A fingerless glove, worn on the healthy hand to direct a therapy device, needs a short sleeve for the thumb. It is sewn into an opening in the glove's side, 37 mm long along the hand, which runs about 23 mm onto the palm and 12 mm down the side. From the point where its underside leaves the glove, the sleeve points square to the side and rises 35° toward the palm. It takes a thumb about 20 mm wide and 17 mm thick and leaves the tip bare. The glove is pulled on and off daily. One pattern should serve both hands; 40,000 a year.

One piece of 2 mm padded fabric, die-cut flat and rolled into a tube, makes the whole sleeve with a single seam. The seam runs along the underside, and the blank is symmetrical about the middle of its top, so the same cut fits either hand.

The tube tapers from 40 mm at the edge of the opening, to spread into it, to 24 mm at the mouth. It is 22 mm high outside, which leaves 20 × 18 mm inside at the narrowest point for the thumb. The corners are rolled to 8 mm.

The root is not cut square. Its top starts 13 mm further back than its underside and sweeps down in an S, which makes the sleeve rise out of the glove. The mouth is swept the same way, so top and underside come out at 29 and 31 mm long, and the thumb tip stays free.

The root is cut 6 mm longer all round, to lap inside the opening, so top and underside are cut 35 and 37 mm long. Without this allowance the middle of the top and of the underside would reach less than 1 mm past the edge of the opening, which leaves no cloth for the stitches. At the sides of the thumb the root reaches deeper, up to 15 mm; there it is trimmed back to 6 mm after sewing, so that no loose flap catches the thumb. The long seam needs no lap, as its edges meet and are joined by a flat zigzag.

The model, in build123d:

```python
"""Mirror thumb: the sleeve, along y. The point where its underside leaves the glove is at (0, 0, -22)."""

import functools
import math
from collections import namedtuple
from build123d import *

CLOTH = 2
STALL_T = 22
STALL_R = 8
SEAM_GAP = 0.4
ALLOWANCE = 6  # of cloth at the root, to lap inside the opening
STALL_W, STALL_TOP, STALL_UNDER = (40, 24), (-14, 15), (-1, 30)  # width at root and mouth; ends of its top and of its underside, without the allowance
Bend = namedtuple("Bend", "start along across angle radius width frame")


def point(place, *xyz):
    return (place * Pos(*xyz)).position


def bends_through(lines, radii, side=1):
    """The bends that make a sheet's faces meet in these lines. The last line only fixes the last face."""
    frame, bends = Location(), []
    for (a, b), (c, _), radius in zip(lines, lines[1:], radii):
        a, b, c = (point(frame.inverse(), p) for p in (a, b, c))
        along = (b - a).normalized()
        across = Vector(along.Y, -along.X) * side
        angle = math.atan2((a - c).Z, (c - a).dot(across))
        start = a - across * (radius + CLOTH) * math.tan(angle / 2)
        width = angle * (radius + CLOTH / 2)
        centre = start - Vector(0, 0, radius + CLOTH)
        frame = frame * Pos(centre) * Location((0, 0, 0), along * side, math.degrees(angle)) * Pos(-centre - across * width)
        bends.append(Bend(start, along, across, angle, radius, width, frame))
    return bends


def parted(faces, at, across):
    """What lies before and what lies beyond a line."""
    before, beyond = [], []
    for face in faces:
        for bit in face.split(Plane(at, z_dir=across), keep=Keep.ALL):
            (beyond if (bit.center() - at).dot(across) > 0 else before).append(bit)
    return before, beyond


def rolled(face, bend):
    """The part of a blank that lies in a bend, with its edges square to the sheet."""
    outer = bend.radius + CLOTH
    centre, tilt = bend.start - Vector(0, 0, outer), bend.angle / 2
    up = Vector(0, 0, math.cos(tilt)) + bend.across * math.sin(tilt)
    out = bend.across * math.cos(tilt) - Vector(0, 0, math.sin(tilt))

    def seen(p, height):
        turn = (p - bend.start).dot(bend.across) / bend.width * bend.angle - tilt
        return centre + bend.along * (p - bend.start).dot(bend.along) + (up + out * math.tan(turn)) * height

    def outline(height):
        edges = []
        for edge in face.outer_wire().edges():
            straight = edge.geom_type == GeomType.LINE and abs((edge % 0).dot(bend.across)) < 1e-6
            edges.append(Edge.make_line(seen(edge @ 0, height), seen(edge @ 1, height)) if straight else Edge.make_spline([seen(edge @ (k / 8), height) for k in range(9)], parameters=list(range(9))))
        return Wire(edges)

    with BuildPart(mode=Mode.PRIVATE) as roll:
        with BuildSketch(Plane(centre, x_dir=-up, z_dir=bend.along)):
            Circle(outer)
            Circle(bend.radius, mode=Mode.SUBTRACT)
        extrude(amount=300, both=True)
        add(Solid.make_loft([outline(bend.radius * math.cos(tilt) - 1), outline(outer + 1)], ruled=True), mode=Mode.INTERSECT)
    return roll.part


def draped(blank, *runs):
    """A blank rolled along each run of bends."""
    faces, solids = blank.faces(), []
    flat = lambda bits: [Solid.extrude(bit, (0, 0, -CLOTH)) for bit in bits]
    for run in runs:
        faces, rest = parted(faces, run[0].start, run[0].across)
        for bend, before, after in zip(run, [Location(), *(b.frame for b in run)], [*run[1:], None]):
            zone, rest = parted(rest, bend.start + bend.across * bend.width, bend.across)
            level, rest = parted(rest, after.start, after.across) if after else (rest, [])
            solids += [before * rolled(bit, bend) for bit in zone] + [bend.frame * solid for solid in flat(level)]
    first, *others = flat(faces) + solids
    return first.fuse(*others, tol=1e-3)


def stall_edge(side, y, z):
    share = (y - STALL_TOP[0]) / (STALL_UNDER[1] - STALL_TOP[0])
    return Vector(side * (STALL_W[0] + share * (STALL_W[1] - STALL_W[0])) / 2, y, z)


@functools.cache
def stall_bends(side):
    """The thumb is a tapered tube along y, with its top at z = 0 and its seam underneath."""
    top, under = ([stall_edge(side, y, z) for y in STALL_TOP] for z in (0, -STALL_T))
    return bends_through([top, under, [Vector(0, y, -STALL_T) for y in STALL_TOP]], (STALL_R, STALL_R), side)


def stall_ends():
    """The right half of its root and of its mouth on the flat pattern: each sweeps from the middle of the top to the seam in an S."""
    flat = lambda at: point(stall_bends(1)[-1].frame.inverse(), at)
    ends = [(top - lap, under - lap) for top, under, lap in zip(STALL_TOP, STALL_UNDER, (ALLOWANCE, 0))]
    return [Edge.make_bezier((0, top), stall_edge(1, top, 0), flat(stall_edge(1, under, -STALL_T)), flat((SEAM_GAP / 2, under, -STALL_T))) for top, under in ends]


root, mouth = stall_ends()
with BuildSketch() as blank:
    with BuildLine():
        add([root, mouth])
        Line(root @ 1, mouth @ 1)
        mirror(about=Plane.YZ)
    make_face()
with BuildPart() as thumb:
    add(draped(blank.sketch, stall_bends(1), stall_bends(-1)))

result = thumb.part
```
